- Where it goes: at the nose of a racing quadcopter, holding the roof of the camera cage above the bottom board.
- The two faces it joins are 39 mm apart.
- One M2.5 screw enters each end, 4.4 mm deep at the bottom and 4.5 mm at the top, tightened to 0.3 N m. The plates' holes are 2.7 mm.
- Partway up it passes a deck whose edge is 6.5 mm from the post's axis.
- Worst load: 30 N along it, when the craft lands upside down on one corner.
- Every gram counts.
- The shop turns from bar; 6,000 a year.

At 30 N the post is lightly loaded, so mass and thread depth decide its shape. I turn it from 6061-T6 bar with collars of 4.8 mm, which pass the deck's edge with 4.1 mm to spare, and thin the shank between them to 4 mm.

Each end has a blind M2.5 thread 6 mm deep in a hole drilled to 8 mm, so a screw stops 1.5 mm before the thread ends. Drilling right through would mean a 2.05 mm hole 39 mm long, 19 diameters deep, and would weaken the shank.

The collars are 4 mm long and keep full thickness round most of the engaged thread. Where the thread runs on into the shank, 0.75 mm of wall remains, and the landing stress is 30/7.7 = 4 MPa. The end faces carry about 600 N of screw clamp.

The model, in CadQuery:

```python
"""Front post."""

import math
import cadquery as cq

PLATE_T = 1.5
ARM_T = 3
FOOT_H = 8
SHORT_L, REAR_POST_L = 10, 24.5
COLLAR_D = 4.8
POST_WAIST_D = 4
POST_COLLAR = 4
END_CHAMFER = 0.2
POST_THREAD, POST_PITCH = 2.5, 0.45
POST_THREAD_L, POST_DRILL_L = 6, 8
POST_DRILL_D, DRILL_POINT = POST_THREAD - POST_PITCH, 118
BOARD_TOP = FOOT_H
ARM_TOP = BOARD_TOP + ARM_T
DECK_Z = ARM_TOP + SHORT_L
DECK_TOP = DECK_Z + PLATE_T
ROOF_Z = DECK_TOP + REAR_POST_L
FRONT_POST_L = ROOF_Z - BOARD_TOP


def standoff_profile(length, collar, waist):
    """(radius, z) along a waisted standoff, from its lower face to its upper one."""
    big, small = COLLAR_D / 2, waist / 2
    lower = [(big - END_CHAMFER, 0), (big, END_CHAMFER), (big, collar), (small, collar + big - small)]
    return lower + [(radius, length - z) for radius, z in reversed(lower)]


length = FRONT_POST_L

point = POST_DRILL_D / 2 / math.tan(math.radians(DRILL_POINT / 2))
hole = [(0, POST_DRILL_L + point), (POST_DRILL_D / 2, POST_DRILL_L), (POST_DRILL_D / 2, POST_THREAD_L),
        (POST_THREAD / 2, POST_THREAD_L), (POST_THREAD / 2, 0)]
profile = (hole + standoff_profile(length, POST_COLLAR, POST_WAIST_D)
           + [(r, length - z) for r, z in reversed(hole)])

result = cq.Workplane("XZ").polyline(profile).close().revolve(360, (0, 0, 0), (0, 1, 0))
```
